We need a plate to join a press cylinder's rod to the air chamber it pushes down, 40 a year. The chamber must stay airtight, so nothing may pierce its roof.

All positions are from the centre. Above is the rod's flange, 72 x 26 mm, with two M6 threads 12 mm deep on its long axis, 15 mm to either side. Below is the chamber, 144 x 100 mm, with a 6 mm roof over a cavity of 106 x 68 mm. Six M4 screws come up through it at 0 and 66 mm left and right, 44 mm front and back, and stand 5 mm above its top. They hold the whole head together.

The rod pushes with up to 2,590 N. Air at 4.15 bar acts on 8,560 mm² inside the chamber's seal, 3,550 N in all, so each M4 screw may pull with 590 N. At the top of the stroke a crossbeam is 8 mm above the chamber. The plate may be splashed with 70% ethanol.

The flange is threaded, so its screws must come from below, and straight through the chamber they would pierce its roof. A separate lid avoids that: it is screwed to the flange first, and the chamber then closes over the screw heads. I mill it from 6061-T6 in two set-ups and anodise it black.

The two M6 holes are countersunk from below, so the heads sink in and the lid lies flat on the chamber. The six M4 holes are threaded through the lid and hold 5 mm of screw. At 590 N the thread sees 590 / (π x 4 x 5) = 9 MPa in shear.

I make the lid 6 mm thick, which leaves 2 mm under the crossbeam. Suppose it had to bridge the 68 mm cavity alone: 2,590 N x 13.75 mm = 35,600 N mm. Beside the countersinks 79 mm of width remains, or 474 mm³, so the stress is 75 MPa. The alloy yields at about 275 MPa, and the chamber's roof helps.

The outline matches the chamber's 144 x 100 mm.

The part in FreeCAD (millimetres):

```python
"""Head lid."""

import FreeCAD as App
import Part
from FreeCAD import Vector

BOTH = (1, -1)
CLEAR = {2.5: 2.9, 3: 3.4, 4: 4.5, 6: 6.6, 8: 9, 10: 10.2, 14: 14.2, 16: 16.3}
FLANGE_BOLT = 15
HEAD_L = 144
HEAD_W = 100
LID_T = 6
HEAD_SCREWS = [(x, y) for x in (-66, 0, 66) for y in (-44, 44)]


def drill(points, d, depth):
    """Cylinders up from z = 0, to be cut away."""
    return [Part.makeCylinder(d / 2, depth, Vector(x, y, 0)) for x, y in points]


def countersink(points, m, depth):
    """Clearance holes with their heads sunk into the underside."""
    cones = [Part.makeCone(1.12 * m, m / 2, 0.62 * m, Vector(x, y, 0)) for x, y in points]
    return drill(points, CLEAR[m], depth) + cones


def chamfered(length, width, height, corner):
    box = Part.makeBox(length, width, height, Vector(-length / 2, -width / 2, 0))
    uprights = [e for e in box.Edges if e.BoundBox.ZLength > height / 2]
    return box.makeChamfer(corner, uprights)


lid = chamfered(HEAD_L, HEAD_W, LID_T, 3)
lid = lid.cut(drill(HEAD_SCREWS, 4, LID_T))
lid = lid.cut(countersink([(s * FLANGE_BOLT, 0) for s in BOTH], 6, LID_T))

result = lid.removeSplitter()
Part.show(result)
```
